A tall tray of mains electronics is lowered into an upright tube of 196 mm bore. We need the piece that closes its lower end. It has three jobs: guide the tray down the tube without scratching or jamming, let 40 m³/h of cooling air rise through it, and keep fingers off the live terminals above when the air filter below is taken out.

Datum: the tube's axis. The tray ends in two flat ears, each spanning 64 to 84 mm from the axis to left and right, and from 1 mm in front of the centre line to 20 mm behind. Each has a 4.5 mm hole, 74 mm out and 13 mm back. Beneath the ears there are 10 mm to the plate below, screw heads included.

A finger may press anywhere with 10 N. Dry, filtered air. 60 a year.

A flat disc does all three jobs, so it is laser-cut from 2 mm 5052-H32 and tumbled, which takes off the burrs that would catch in the tube. At 194 mm across it has 1 mm of play all round. With 4 mm screw heads it uses 6 of the 10 mm below the ears.

Slots 4 mm wide stop a finger. They lie 7 mm apart in 21 rows, on both sides of a 4 mm middle bar, within a radius of 88 mm. Three rows end at 64 mm, so that metal remains round the ears' screws.

The slots open about 118 cm². At 40 m³/h the air passes at 0.9 m/s, which costs the fan little.

The bars between slots are 3 mm wide and run at most 176 mm from rim to rim, since the thin middle bar hardly supports them. If one took 10 N alone at its middle, with fixed ends, 10 × 176/8 = 220 N·mm over 2 mm³ would be 110 MPa, against a yield of 193.

The model, in CadQuery:

```python
"""Foot grid."""

import math
import cadquery as cq

CLEAR = {3: 3.4, 4: 4.5, 5: 5.5, 8: 9}
TRAY_T = 2
TRAY_EAR = (64, 84)
TRAY_EAR_L = 21
TRAY_EAR_SCREW = (74, 13)
GRID_D, GRID_SLOT_W, GRID_PITCH, GRID_OPEN_R, GRID_BAR = 194, 4, 7, 88, 4  # the tray's foot: it runs in the tube, and keeps fingers from the terminals


EAR_SCREWS = [(s * TRAY_EAR_SCREW[0], TRAY_EAR_SCREW[1]) for s in (-1, 1)]


def grid_outline():
    """Slots run to each side of a middle bar, and end short where the tray's ears stand."""
    rows = int((GRID_OPEN_R - 4 * GRID_SLOT_W) // GRID_PITCH)
    outline = (
        cq.Workplane("XY")
        .circle(GRID_D / 2)
        .pushPoints(EAR_SCREWS)
        .circle(CLEAR[4] / 2)
    )
    for y in (k * GRID_PITCH for k in range(-rows, rows + 1)):
        end = math.sqrt(GRID_OPEN_R**2 - y**2)
        if abs(y - TRAY_EAR_SCREW[1]) < TRAY_EAR_L / 2:
            end = TRAY_EAR[0]
        x = (end + GRID_BAR / 2) / 2
        outline = outline.pushPoints([(-x, y), (x, y)]).slot2D(end - GRID_BAR / 2, GRID_SLOT_W)
    return outline


foot = grid_outline().extrude(TRAY_T)

result = foot
```
